A small air cylinder holds the foot of a flat tube in its nest. Design the piece on its rod that touches the tube.

Datum: the tube's middle, and the cylinder's axis for height. The tube is 50 x 7; its rounded edge stands at –25 and is pushed towards plus. The rod's shoulder is at –80 when drawn back, with an M5 thread to –67.5 that also takes a 2.5 mm lock nut. The stroke is 20 and the force 56 N.

The piece travels in a channel 20 wide, whose floor is 7.5 below the axis and whose walls end 25.5 above it. From –25 on, the nest fills the channel except for a slot 7.2 wide, with its floor 2.5 below the axis. The rod can turn; the piece must not. Narrower tubes may come later, so the full stroke should stay usable. 24 a year, in dry shop air.

The channel can do the guiding, so the piece is a block with a narrow toe. The block is 19.6 mm wide, 0.2 short of each wall, and runs 0.2 above the floor. That stops it turning with the rod. At 56 N, milled and anodised 6061 is ample.

The toe is 6.6 mm wide, so it can follow a narrower tube into the 7.2 slot, and its underside is stepped up 5 mm to pass over the nest's floor. Drawn back, its tip stands at –28, 3 mm off the tube, which leaves room to load.

The toe is 21 mm long. After the full 20 mm stroke the block's shoulder is at –29, still 4 mm before the nest. The 3.3 mm radii at the toe's root end before it too. The M5 thread is 10 mm deep, and the rod enters 7.5, so the lock nut sets the position.

The model, in OpenSCAD:

```openscad
/* Nest pusher. x = 0 is its back, which stands at -75 from the tube's middle when drawn back; z = 0 is the cylinder's axis. */

$fn = 96;
eps = 0.01;

pitch = 0.8;      // M5
tap_drill = 4.2;  // M5
nest_channel = 20;
tube_thick = 7;
nest_pusher_x = [-28, -49, -75];

toe = nest_pusher_x[0] - nest_pusher_x[2];
shoulder = nest_pusher_x[1] - nest_pusher_x[2];
height = 22;
bottom = -7.3;
toe_bottom = -2.3;

// Drilled along +x from the back face.
module drill(d, depth) {
    translate([-eps, 0, 0])
        rotate([0, 90, 0])
            cylinder(d = d, h = depth + eps);
}

// Blind threads, drilled three pitches deeper.
module tap(size, depth) {
    drill(size, depth);
    drill(tap_drill, depth + 3 * pitch);
}

// A block from x = 0 to the shoulder, with a narrow toe out to x = toe.
module toed_pusher(half, toe_half, corner = 3.3) {
    offset(r = -corner) offset(delta = corner)
        union() {
            translate([0, -half]) square([shoulder, 2 * half]);
            translate([0, -toe_half]) square([toe, 2 * toe_half]);
        }
}

difference() {
    translate([0, 0, bottom])
        linear_extrude(height = height)
            toed_pusher(nest_channel / 2 - 0.2, tube_thick / 2 - 0.2);

    translate([shoulder, -nest_channel / 2, bottom - eps])
        cube([toe - shoulder + eps, nest_channel, toe_bottom - bottom + eps]);

    tap(5, 10);
}
```
